- Lets a thumb tilt a block plane's blade in its own plane, to level the edge.
- Datum: blade underside at height 0; s from the cutting edge.
- Pivot: 5 mm screw at s 38.5, on a boss whose top is at height 0.
- Blade: 2.3 mm thick with a 13 mm wide slot. As the blade wears and feeds, the slot's rear end comes forward to s 60.8.
- Behind s 62 this piece lies under the blade and carries it, on rails at height −1.5.
- A lug up to 8 mm long rises through it at s 86.2, moving 5.8 mm forward and 4 mm back.
- The pedestal below is about 21 mm wide; swing is 5.5° each way.
- Thumb pads near s 98, staying within 30 mm of the centre line when swung.
- Load: 100 N sideways at a thumb pad, with the blade against its stop.
- Make 20,000 a year.

The piece has to lie under the blade at the rear and inside its slot at the front. One strip of 1.5 mm S355 does both with a 30° jog, which ends near s 60, just ahead of the slot's closest position. It is stamped in a progressive die and zinc plated.

The nose has a 5.2 mm eye for the screw. Ears at s 54 are 12.8 mm across and push the sides of the 13 mm slot. The thumb works 59.5 mm from the pivot and the ears 15.5 mm, which gives nearly 4:1 for fine control.

The wings are folded down 12.5 mm at a span of 38 mm, leaving room to swing past the pedestal. A 21 × 15 mm window clears the lug.

At 100 N the 10 mm wide nose bends just behind the ears to 100 × 42 / 25 = 168 MPa, under half the yield.

The model, in CadQuery:

```python
"""Lateral frame."""

from math import radians, tan
import cadquery as cq

CAP_SCREW_AT = 38.5
SHEET = 1.5
SHEET_BEND = 1.2
WING_X0, WING_L, WING_SPAN, WING_DROP = 91.5, 13, 38, 12.5
FRAME_X0, FRAME_W, WINDOW_X0, WINDOW_X1, WINDOW_W = 64, 26, 75, 96, 15  # the window clears the lug's root at full feed and swing
NOSE_W, EAR_AT, EAR_L, EAR_W, JOG_AT, JOG_ANGLE, FRAME_EYE = 10, 54, 4, 12.8, 57.5, 30, 5.2


def pad(x0, x1, width):
    """A block from x0 to x1, centred in y and z."""
    return cq.Workplane("XY", origin=((x0 + x1) / 2, 0, 0)).box(x1 - x0, width, 10)


JOG_RUN = SHEET / tan(radians(JOG_ANGLE))
WING_X1, BAR_W = WING_X0 + WING_L, WING_SPAN - 2 * (SHEET + SHEET_BEND)


def frame_plan(span):
    """The lateral frame from above, its rear bar that wide."""
    nose = (
        cq.Workplane("XY", origin=((CAP_SCREW_AT + FRAME_X0) / 2, 0, 0))
        .slot2D(FRAME_X0 - CAP_SCREW_AT + NOSE_W, NOSE_W)
        .extrude(5, both=True)
    )
    ears = cq.Workplane("XY", origin=(EAR_AT, 0, 0)).slot2D(EAR_W, EAR_L, 90).extrude(5, both=True)
    eye = cq.Workplane("XY", origin=(CAP_SCREW_AT, 0, 0)).circle(FRAME_EYE / 2).extrude(5, both=True)
    window = pad(WINDOW_X0, WINDOW_X1, WINDOW_W).edges("|Z").fillet(2.5)
    return (
        pad(FRAME_X0, WING_X1, FRAME_W)
        .edges("|Z and <X").fillet(4)
        .union(pad(WING_X0, WING_X1, span))
        .union(nose)
        .union(ears)
        # the inside corners along the nose's flanks
        .edges("|Z")
        .filter(lambda e: abs(abs(e.Center().y) - NOSE_W / 2) < 0.01 and e.Center().x > CAP_SCREW_AT + 1)
        .fillet(1)
        .cut(eye)
        .cut(window)
    )


# The wings hang from the rear bar, with round lower ends
wing_mid = WING_X0 + WING_L / 2
inside = (
    cq.Workplane("XY", origin=(wing_mid, 0, -SHEET))
    .box(WING_L, WING_SPAN - 2 * SHEET, WING_DROP, centered=(True, True, False))
    .translate((0, 0, -WING_DROP))
    .edges("|X and >Z").fillet(SHEET_BEND)
)
wings = (
    cq.Workplane("XY", origin=(wing_mid, 0, -WING_DROP))
    .box(WING_L, WING_SPAN, WING_DROP, centered=(True, True, False))
    .edges("|X and >Z").fillet(SHEET_BEND + SHEET)
    .cut(inside)
    .intersect(
        cq.Workplane("XZ", origin=(wing_mid, 0, 0))
        .slot2D(2 * WING_DROP, WING_L, 90)
        .extrude(WING_SPAN, both=True)
    )
    .cut(cq.Workplane("XY").box(3 * WING_X1, BAR_W, WING_DROP))
)

# The nose steps up into the blade's long slot, where its ears push the blade sideways
miter = SHEET / 2 * tan(radians(JOG_ANGLE / 2))
sheet = (
    cq.Workplane("XZ")
    .polyline([
        (0, 0),
        (JOG_AT - miter, 0),
        (JOG_AT + JOG_RUN - miter, -SHEET),
        (WING_X1, -SHEET),
        (WING_X1, 0),
        (JOG_AT + JOG_RUN + miter, 0),
        (JOG_AT + miter, SHEET),
        (0, SHEET),
    ])
    .close()
    .extrude(WING_SPAN, both=True)
    .edges("|Y")
    .filter(lambda e: 1 < e.Center().x < WING_X1 - 1 and abs(e.Center().z) < 0.01)
    .fillet(SHEET_BEND)
    .edges("|Y")
    .filter(lambda e: 1 < e.Center().x < WING_X1 - 1 and abs(e.Center().z) > SHEET - 0.01)
    .fillet(SHEET_BEND + SHEET)
)
frame = sheet.intersect(frame_plan(BAR_W)).union(wings)

result = frame
```
